The rear half of a tilting camera housing also takes the drive. Datum is the tilt axis, x to the aircraft's left, in mm.

It closes a front half that is 24.6 wide and 14.6 high and ends in the plane of the axis. That half has pilot holes for 1.4 screws at (−7.5, 5.5) and (7.5, −5.5), and 1.34 pin holes at the mirrored places. The camera module in it begins 3.6 ahead of the axis. Fixed hollow spigots, about 8.2 across, enter from both sides as bearings.

A gear motor, 6 across, comes in through the left spigot along the axis, up to x 0. Its shaft is 2 across with flats 1.4 apart and a 0.45 chamfer at the tip, reaches x −4.4, and is pushed in blind. It turns the camera through 90° with up to 20 mN·m. A fixed bridge stands 8.5 behind the axis. Camera wires leave through the right spigot. 60,000 a year.

Because it turns in front of a fixed bridge, the back is a half drum of 7.3 mm radius about the tilt axis. Its gap to the bridge stays 1.2 mm at every angle.

A web stands across the drum from about x −3.9 to −1.3 and takes the shaft's flats in a 1.42 mm slot. The 0.01 mm a side lets the camera rock by 0.8° each way. The common moulding tolerance, ±0.03 mm on the slot, would bind the shaft or take that to 2°. Most of it is error of the mould and shrinkage, alike in every shot, so the mould must form the slot with a separate blade, left thick and ground to fit the shaft after the first shots. About ±0.01 mm of scatter stays, and lets the camera rock by 0.4° to 1.2°. The slot's mouth widens by 0.64 mm each way, which guides the shaft in but hardly turns the camera onto the flats. The shaft's chamfered tip meets the mouth with so little leverage that friction of 0.3 holds it from about 2.5° off, and beyond 46° its round sides meet the mouth and nothing turns. So the fitter first sets the camera to the flats by eye, then rocks it by hand under a light push until the shaft slips in. The web stops short of the right side, where the wires pass.

Two pins, 1.2 mm across and 1.6 mm high, find the front half. The screws sit in wells open to the rear, with 1.2 mm of plastic under their heads.

ABS with 1.1 mm walls suits the small torque. Everything draws along the lens axis, so a plain two-part injection mould makes it. Left solid, the web and the pins' bosses would be 2.6 mm of plastic on a 1.1 mm wall, and would sink the drum's outside. So each has a 1 mm wide slot cored from the rear, which leaves 0.8 mm sides, and 1.2 mm under the shaft's slot and the pins. The pins' slots run out through the drum's side, as the screws' wells do, and so leave no thin edge there. Only beside the shaft's slot does the web stay thick, over 4 mm from the drum's outside. What sinks there is alike in every shot, and is allowed for when the blade is ground.

The part in CadQuery (millimetres):

```python
"""Camera back, drawn about the tilt axis: the lens looks along +Z and the top is toward +Y."""

import math
import cadquery as cq

WALL = 1.2  # under the screw heads
THIN = 1.1  # the housing's wall
DRAFT = 0.7  # ribs, bosses and hidden walls
SMALL_CLEAR = 1.6
CAMERA_W = 24.6
CAMERA_H = 14.6
CAMERA_SCREWS = [(-7.5, 5.5), (7.5, -5.5)]  # (x, y), one beside each trunnion
CAMERA_PINS, CAMERA_PIN = [(-x, z) for x, z in CAMERA_SCREWS], (1.2, 1.6)
SPIGOT_D = 8.3
TILT_SHAFT_D = 2
TILT_SHAFT_FLATS = 1.4


def tan(degrees):
    return math.tan(math.radians(degrees))


def rib(x0, x1, y0, y1, z0, z1, r=0):
    """A drafted rib that has these sizes at its tip z1 and its root at z0."""
    grow = (z1 - z0) * tan(DRAFT)
    root = cq.Sketch().rect(x1 - x0 + 2 * grow, y1 - y0 + 2 * grow)
    if r:
        root = root.vertices().fillet(r + grow)
    return (
        cq.Workplane("XY", origin=((x0 + x1) / 2, (y0 + y1) / 2, z0))
        .placeSketch(root)
        .extrude(z1 - z0, taper=DRAFT)
    )


def camera_barrel(wall=0):
    low, high = (CAMERA_W / 2 - wall + z * tan(1) for z in (-9, wall))
    drum = cq.Workplane("YZ").workplane(offset=-20).circle(CAMERA_H / 2 - wall).extrude(40)
    ends = (
        cq.Workplane("XZ", origin=(0, 9, 0))
        .polyline([(-low, -9), (low, -9), (high, wall), (-high, wall)])
        .close()
        .extrude(18)
    )
    return drum.intersect(ends)


def to_wall(place, wide, z0, z1):
    """A boss or a well that runs out through the housing's nearer wall."""
    x, y = place
    y0, y1 = sorted((y - math.copysign(wide / 2, y), math.copysign(CAMERA_H, y)))
    return rib(x - wide / 2, x + wide / 2, y0, y1, z0, z1, wide / 2 - 0.1)


flat = TILT_SHAFT_FLATS / 2 + 0.01
rear = camera_barrel().cut(camera_barrel(THIN))
for places, wide in ((CAMERA_SCREWS, 4.7), (CAMERA_PINS, 2.6)):
    for place in places:
        rear = rear.union(to_wall(place, wide, -8, 0))
rear = rear.union(rib(-3.9, -1.3, -3, 3, -7, 1.6))  # the tilt motor's flatted shaft drives this web
web_room = cq.Workplane("XY", origin=(-5, -4, -1)).box(5, 8, 3, centered=False)
rear = rear.intersect(camera_barrel().union(web_room))

# its slot, with a funnel that guides the shaft in
slot = (
    cq.Workplane("XY", origin=(0, 0, -TILT_SHAFT_D / 2 - 0.1))
    .polyline([(-5, -flat), (-2.2, -flat), (-1.2, -flat - 0.7), (-1.2, flat + 0.7), (-2.2, flat), (-5, flat)])
    .close()
    .extrude(3)
)
rear = rear.cut(slot)

screw_holes = (
    cq.Workplane("XY", origin=(0, 0, -2))
    .pushPoints(CAMERA_SCREWS)
    .circle(SMALL_CLEAR / 2)
    .extrude(3)
)
rear = rear.cut(screw_holes)

r, high = CAMERA_PIN[0] / 2, CAMERA_PIN[1]
pin = (
    cq.Workplane("XZ")
    .polyline([(0, 0), (r, 0), (r, high - 0.3), (r - 0.2, high), (0, high)])
    .close()
    .revolve(360, (0, 0, 0), (0, 1, 0))
)
for x, y in CAMERA_PINS:
    rear = rear.union(pin.translate((x, y, 0)))

for place in CAMERA_SCREWS:
    rear = rear.cut(to_wall(place, 2.9, -9, -WALL))

trunnion_bore = (
    cq.Workplane("YZ")
    .workplane(offset=CAMERA_W / 2 - 2.5)
    .circle(SPIGOT_D / 2 + 0.06)
    .extrude(4)
)
rear = rear.cut(trunnion_bore).cut(trunnion_bore.mirror("YZ"))

# Slots cored from the rear into the web and the pins' bosses, so that they don't sink the drum's outside
rear = rear.cut(rib(-3.1, -2.1, -2.2, 2.2, -8, -TILT_SHAFT_D / 2 - 0.1 - WALL))
for place in CAMERA_PINS:
    rear = rear.cut(to_wall(place, 1, -9, -WALL))

result = rear
```
